The head of a fibre cleaver swings a sprung blade onto the glass. Datum: pivot axis, rear and up positive, head down.

- Pin 2.96 mm; stroke 19.5 degrees.
- Fibre surface at z -12.35. The unloaded edge stands 0.25 mm lower, at x -30.9. A 0.9 mm buffer ahead rises to z -11.6.
- Blade holder: 5 mm round on a 3.46 mm square shank, shoulder 6.5 mm above the edge. It slides upright within 3 degrees, must not turn, and leaves at the top.
- Above it: blade spring, M6 x 0.5 screw 7.5 mm long, its inner end 5.9 mm above the shoulder, locked by an M2 screw.
- Lever inside: 8.2 mm wide at the axis. Its shoulder stops the raised head's rear face: through x 6.6, z -2.0, leaning 16 degrees rearward.
- Return spring at x -13.8: 4.6 mm outside, 3.4 mm inside, its upper end at z 9.2 with the head raised.
- Base stop: face through x 4.9, z -10.3, top at z -7.3, leaning 10.5 degrees rearward; cheeks 12.2 mm apart there.
- Finger 60 N; 8,000 a year.

A hard press must end in metal, so two spurs hang below the pivot and land flat on the base's stop. With 60 N at the front edge they carry 60 x 36.7 / 7.7, or about 290 N. That is about 102 MPa at their roots, against roughly 160 MPa yield for aluminium A380. They are only 1.1 mm thick at the tips, between the base's cheeks outside and the channel's draft inside.

The head is die-cast, with its channel open downward: 8.8 mm wide at the axis, to straddle the lever. A peg in the roof centres the return spring.

The front block holds the blade's parts. A 5.5 mm bore, tapped M6 x 0.5 at the top, ends in a floor for the holder's shoulder. Below it a broached 3.5 mm square way stops the holder from turning. The M2 hole enters from the front.

The block's underside clears the buffer by about 0.4 mm. Two feet beside the blade end 0.3 mm above the fibre surface. Pivot and stop faces are jigged together, since a stop error is four times as large at the blade.

CAD program (CadQuery, mm):

```python
"""Head. Origin on the pivot axis, drawn with the arm level: the brief's head-down position is 2.5 degrees lower, rest is 17 degrees higher."""

import cadquery as cq
from math import cos, radians, sin, tan

draft_out = 1
draft_in = 2
draft_low = 3
draft_seat = 5
edge_r, corner_r = 0.5, 0.8
shelf_z = 3.8
pivot_z, pivot_d = 17.3, 3
head_lift, head_swing = 17, 19.5
head_front, head_rear, head_w = -36.7, 6.9, 12.3
arm_top, arm_bottom = 8.4, -3
block_rear, block_top, block_bottom = -27.4, 8.8, -9.6  # with the head down, the block clears a 0.9 mm buffer ahead of the blade
foot_l, foot_sole, foot_w, foot_gap = 3.8, 3, 2.4, 0.3  # with the head down, the feet stay foot_gap over the fibre surface
spur_z, spur_root, spur_tip, spur_slope = -10.5, 5, 2, 13
lug_r, lug_l, channel_front, channel_w, roof_z = 4.5, 5, -26.2, 8.8, 6.6
blade_x, set_screw_z = -31.4, 3
counterbore_d, counterbore_depth = 6.1, 1.2
tap_depth, core_stock = 5.5, 0.2
way_w, way_pilot_d = 3.5, 3.6  # the square way holds the edge on its spot and square to the fibre
blade_h = 4.5
blade_reach = 0.25
shank_l = 4.8
slit_depth = 2.8
leaf_t = 0.15
facing_t = 1
head_spring_x = -13.8
head_spring_d = 4.6
head_wire = 0.6
head_spring_top = 9.2
spring_play, peg_l = 0.2, 2.2
top_thread = 6
top_pitch = 0.5
set_thread = 2
set_mouth_d = 2.4


def rise(run, angle):
    return run * tan(radians(angle))


def head_face(z):
    """The point (x, z) on the head's front face at height z."""
    return head_front + rise(z - block_bottom, draft_out), z


def spur_back(z):
    """The point (x, z) on the head's stop face at height z."""
    return head_rear + rise(z, spur_slope), z


leaf_top = leaf_t + facing_t
fibre_z = shelf_z + leaf_top - pivot_z
head_underside = [(head_front, block_bottom, edge_r), (block_rear, block_bottom, edge_r),
                  (block_rear + rise(arm_bottom - block_bottom, draft_low), arm_bottom, edge_r),
                  (-lug_l, arm_bottom), (-lug_l / 2, -lug_r), spur_back(-lug_r), spur_back(0)]
set_screw_x = head_face(set_screw_z)[0]
head_dip = head_swing - head_lift
edge_z = (fibre_z - blade_reach - blade_x * sin(radians(head_dip))) / cos(radians(head_dip))
holder_z = edge_z + blade_h - slit_depth
bore_d, bore_floor = top_thread - top_pitch, holder_z + shank_l


def side_view(profile):
    """An outline through corners (x, z) or (x, z, radius)."""
    outline = cq.Sketch().polygon([p[:2] for p in [*profile, profile[0]]])
    for x, y, radius in [p for p in profile if len(p) == 3]:
        outline = outline.reset().vertices(cq.selectors.NearestToPointSelector((x, y, 0))).fillet(radius)
    return outline.reset()


def slab(profile, width, z, draft, r=0, rounded=lambda normal: normal.z > 0.001):
    """A side profile, `width` wide at height z, whose flanks lean in upward by `draft`.
    Their edges get the radius r along the faces that `rounded` picks."""
    reach = 40
    low, high = width / 2 + rise(reach, draft), width / 2 - rise(reach, draft)
    section = (
        cq.Workplane("YZ")
        .polyline([(-low, z - reach), (low, z - reach), (high, z + reach), (-high, z + reach)])
        .close()
        .extrude(2 * reach, both=True)
    )
    body = cq.Workplane("XZ").placeSketch(side_view(profile)).extrude(reach, both=True).intersect(section)
    if r:
        body = (
            body.faces()
            .filter(lambda face: abs(face.normalAt().y) < 0.9 and rounded(face.normalAt()))
            .edges("not |Y")
            .fillet(r)
        )
    return body


machined = True

# square to the spring at rest
seat = cq.Location((0, 0, 0), (0, 1, 0), -head_lift) * cq.Location((head_spring_x, 0, head_spring_top))
seat_front_x, _, seat_front_z = (seat * cq.Location((-head_spring_d / 2 - corner_r, 0, 0))).toTuple()[0]
seat_end = seat_front_x + (roof_z - seat_front_z) / rise(1, head_lift)
block = [head_face(block_bottom), (block_rear, block_bottom), (block_rear, block_top), (*head_face(block_top), 1)]
arm = [(block_rear - 1, block_bottom), (head_rear, block_bottom), (head_rear, 0),
       (head_rear - rise(arm_top, draft_out), arm_top), (block_rear - 1, arm_top)]
channel = [(channel_front - 0.3, spur_z - 1), (head_rear + 2, spur_z - 1), (head_rear + 2, roof_z), (seat_end, roof_z, lug_r),
           (seat_front_x, seat_front_z, edge_r), (seat_front_x - 2, roof_z, 1), (channel_front + 0.7, roof_z, 1)]
foot = [(blade_x - foot_l / 2, block_bottom), (blade_x - foot_sole / 2, block_bottom - 2), (blade_x + foot_sole / 2, block_bottom - 2),
        (blade_x + foot_l / 2, block_bottom)]
spur = [(spur_back(-lug_r)[0] - spur_root, -lug_r), (spur_back(spur_z)[0] - spur_tip, spur_z, edge_r),
        (*spur_back(spur_z), edge_r), spur_back(-lug_r)]
facing = cq.Plane(cq.Location((0, 0, 0), (0, 1, 0), head_dip) * cq.Location((0, 0, fibre_z)))  # as it lies with the head down

# block and arm, trimmed to their underside
trim = side_view([*head_underside, (head_rear, block_top + 1), head_face(block_top + 1)])
shell = (
    slab(block, head_w, block_bottom, draft_out, corner_r, lambda normal: normal.z > 0.001 and normal.x < 0.5)
    .union(slab(arm, head_w, block_bottom, draft_out, edge_r, lambda normal: normal.z > 0.9))
    .intersect(cq.Workplane("XZ").placeSketch(trim).extrude(head_w, both=True))
)

# two feet beside the blade
feet = (
    slab(foot, head_w, block_bottom, -draft_seat)
    .cut(slab(foot, head_w - 2 * foot_w, block_bottom, draft_seat))
    .intersect(cq.Workplane(facing).workplane(offset=foot_gap).rect(100, 100).extrude(20))
)
head = feet.union(shell).union(
    slab(spur, head_w - 2 * rise(-lug_r - block_bottom, draft_out), -lug_r, -draft_in)
)

# the channel that straddles the lever, with the spring's seat and peg in its roof
head = head.cut(slab(channel, channel_w, 0, draft_in, edge_r))
peg = (
    cq.Workplane(cq.Plane(seat))
    .workplane(invert=True)
    .circle(head_spring_d / 2 - head_wire - spring_play / 2)
    .extrude(peg_l, taper=head_lift + draft_seat)
)
head = head.union(peg)

# the top screw's recess; the holder's bore and way are cored from both ends, then drilled, tapped and broached
recess_z = block_top - counterbore_depth
recess = (
    cq.Workplane("XY", origin=(blade_x, 0, recess_z))
    .circle(counterbore_d / 2)
    .extrude(counterbore_depth, taper=-draft_seat)
)
bore_core = (
    cq.Workplane("XY", origin=(blade_x, 0, recess_z))
    .workplane(invert=True)
    .circle(bore_d / 2 - core_stock)
    .extrude(recess_z - (bore_floor + 0.5), taper=draft_low)
)
way_core = (
    cq.Workplane("XY", origin=(blade_x, 0, block_bottom))
    .circle(way_w / 2 - core_stock)
    .extrude(bore_floor - 1 - block_bottom, taper=draft_seat)
)
head = head.cut(recess).cut(bore_core).cut(way_core)

if machined:
    bore = cq.Workplane("XY", origin=(blade_x, 0, bore_floor)).circle(bore_d / 2).extrude(block_top - bore_floor)
    tap = cq.Workplane("XY", origin=(blade_x, 0, block_top - tap_depth)).circle(top_thread / 2).extrude(tap_depth)
    head = head.cut(bore).cut(tap)

    way_l = bore_floor - block_bottom
    way_pilot = cq.Workplane("XY", origin=(blade_x, 0, block_bottom)).circle(way_pilot_d / 2).extrude(way_l)
    way = cq.Workplane("XY", origin=(blade_x, 0, block_bottom)).rect(way_w, way_w).extrude(way_l)
    head = head.cut(way_pilot.union(way))

    # the set screw's hole, its 90 degree mouth open through the leaning front face
    set_hole = (
        cq.Workplane("XZ", origin=(set_screw_x, 0, set_screw_z))
        .polyline([
            (-1, 0),
            (-1, set_mouth_d / 2),
            (0, set_mouth_d / 2),
            ((set_mouth_d - set_thread) / 2, set_thread / 2),
            (blade_x - set_screw_x, set_thread / 2),
            (blade_x - set_screw_x, 0),
        ])
        .close()
        .revolve(360, (0, 0), (1, 0))
    )
    head = head.cut(set_hole)
    head = head.cut(cq.Workplane("XZ").circle(pivot_d / 2).extrude(head_w, both=True))

result = head
```
